- Fixed core of a drone's outrunner motor: carries the stator and both shaft bearings, and stands on an arm.
- Heights are from the arm's top face.
- Arm: four M3 screws on a 19 mm circle come from below and reach 5 mm up.
- Stator: bore 14 mm, from 8 to 23 mm. Its windings hang down to 6.3 mm outside a radius of 8.6 mm, and three leads, 2.6 mm thick, must get out beneath it.
- Bearings 5 × 11 × 5 mm: one from 3.2 to 8.2 mm, one from 18 to 23 mm. A retainer 9 mm across turns below the lower one.
- A rotating bell, 34 mm inside, surrounds it down to 6 mm.
- Loads: 40 N of lift, pushing the lower bearing upward, and 0.69 N m of torque.
- 8,000 a year.

The bearings and the stator share one axis, so the base is turned from 6061 aluminium; only the flange needs a mill.

Lift comes in through the lower bearing. The bore narrows from 10.99 to 9.6 mm between the bearings, which leaves a step 0.7 mm wide for each: the lower bearing pushes up on one, and the upper bearing rests on the other. The seats are 0.01 mm under the bearings for a light press. The lower seat runs on down to the arm, so the retainer turns freely in it.

The tube is 13.96 mm outside, which leaves 0.02 mm all round for adhesive in the stator, and a 15.6 mm shoulder sets the stator's height. Round the upper bearing the wall is 1.5 mm.

A flange of 25 × 5 mm gives the screws their full 5 mm of thread. Torque loads each with 0.69 / (4 × 0.0095) = 18 N. Four scallops between the screws let the leads out.

CAD program (CadQuery, mm):

```python
"""Motor base."""

import cadquery as cq

MOTOR_PCD = 19
BASE_D, BASE_T, SHOULDER_D, TUBE_D, BASE_BORE = 25, 5, 15.6, 13.96, 9.6
SCALLOP_R, SCALLOP_AT = 4.5, 13.5  # way out for the leads
STATOR_H = 15
STATOR_Z = 8
STATOR_TOP = STATOR_Z + STATOR_H
BEARING_D = 11
BEARING_W = 5
BEARING_SEAT_D = BEARING_D - 0.01  # a light press
LOW_BEARING_Z, TOP_BEARING_Z = 3.2, STATOR_TOP - BEARING_W

seat, bore, lead = BEARING_SEAT_D / 2, BASE_BORE / 2, 0.3
step = LOW_BEARING_Z + BEARING_W
base = (
    cq.Workplane("XZ")
    .polyline([(seat + lead, 0), (BASE_D / 2 - lead, 0), (BASE_D / 2, lead), (BASE_D / 2, BASE_T - lead), (BASE_D / 2 - lead, BASE_T),
               (SHOULDER_D / 2, BASE_T), (SHOULDER_D / 2, STATOR_Z), (TUBE_D / 2, STATOR_Z), (TUBE_D / 2, STATOR_TOP - lead),
               (TUBE_D / 2 - lead, STATOR_TOP), (seat + lead, STATOR_TOP), (seat, STATOR_TOP - lead), (seat, TOP_BEARING_Z),
               (bore, TOP_BEARING_Z), (bore, step), (seat, step), (seat, lead)])
    .close()
    .revolve(360, (0, 0, 0), (0, 1, 0))
    .faces("<Z").workplane(origin=(0, 0, 0))
    .polarArray(SCALLOP_AT, 0, 360, 4)
    .hole(2 * SCALLOP_R)
    .polarArray(MOTOR_PCD / 2, 45, 360, 4)
    .hole(3)
)

result = base
```
